- Shelf for a robot's control electronics, above its drive axle. Origin over the axle's middle; x to the tail, y to the right.
- Rests on two level blocks, each 60 (x) by 20 mm, centred at y ±125, with M5 threads at x ±22.
- Circuit board 76 x 100 mm at x 6, y -52. Its M3 holes lie at x -25 and 35, y -97 and -7. It needs 10 mm of air beneath.
- Fuse block 44 x 62 mm at x 12, y 70; M3 screws at y 43 and 97.
- Radio receiver 26 x 44 mm at x 66, y 64, held by tape.
- Free room: x -55 to 100, y ±150.
- Jolts of 3 g; all the electronics weigh under 0.2 kg. 25 a year.

The shelf only has to bridge 250 mm and hold small threads, so a flat plate is enough. I laser-cut it from 3 mm 5052-H32, which is thick enough to tap M3 for the fuse block.

It runs from x -32, flush with the board's edge, to x 82, just past the receiver. It is 268 mm long across the robot, ends 1 mm short of the blocks' outer faces and stays 16 mm inside the free room at each end.

Plate and electronics weigh about 0.45 kg. At 3 g that is 13 N; even if it all acts in the middle, the plate bends by only 0.24 mm, so it needs no folded edges.

Four 4.2 mm holes take pressed-in standoffs. The ones I chose are 10 mm long, but 3 mm of that sits in the plate, so the board gets only 7 mm of air, 3 mm too little. They must give way to 14 mm ones, which leave 11 mm, before the shelf is made; the holes stay the same. Four 5.5 mm holes take the M5 screws into the blocks. The receiver needs no holes.

The part in OpenSCAD (millimetres):

```openscad
// Electronics plate.

$fn = 96;

CLEAR_5 = 5.5;
WALL = 3;
HALF = 190;

function grid(us, vs) = [for (u = us, v = vs) [u, v]];

B2204 = [20, 47, 18];
COLLAR_L = 14.5;
COLLAR_Y = HALF - 1;
SPROCKET_L = 24;
SPACER_L = 16.5;
BLOCK_Y = COLLAR_Y - COLLAR_L - SPROCKET_L - SPACER_L - B2204[2] / 2;
BLOCK_SCREW = 22;
EARS = grid([0], [-27, 27]);
SHELF_FROM = -32;
SHELF_TO = 82;
SHELF_W = 268;
BOARD_AT = [6, -52];
BOARD_SCREWS = grid([-31, 29], [-45, 45]);
SPACER_HOLE = 4.2;
FUSE_BLOCK_AT = [12, 70];

SHELF_SCREWS = grid([-BLOCK_SCREW, BLOCK_SCREW], [-BLOCK_Y, BLOCK_Y]);

module holes(d, places) {
    for (p = places)
        translate(p) circle(d = d);
}

module oblong(length, width, r, at = [0, 0]) {
    translate(at)
        offset(r = r)
            square([length - 2 * r, width - 2 * r], center = true);
}

linear_extrude(WALL)
    difference() {
        oblong(SHELF_TO - SHELF_FROM, SHELF_W, 5, [(SHELF_TO + SHELF_FROM) / 2, 0]);
        holes(CLEAR_5, SHELF_SCREWS);
        translate(BOARD_AT) holes(SPACER_HOLE, BOARD_SCREWS);
        translate(FUSE_BLOCK_AT) holes(3, EARS);
    }
```
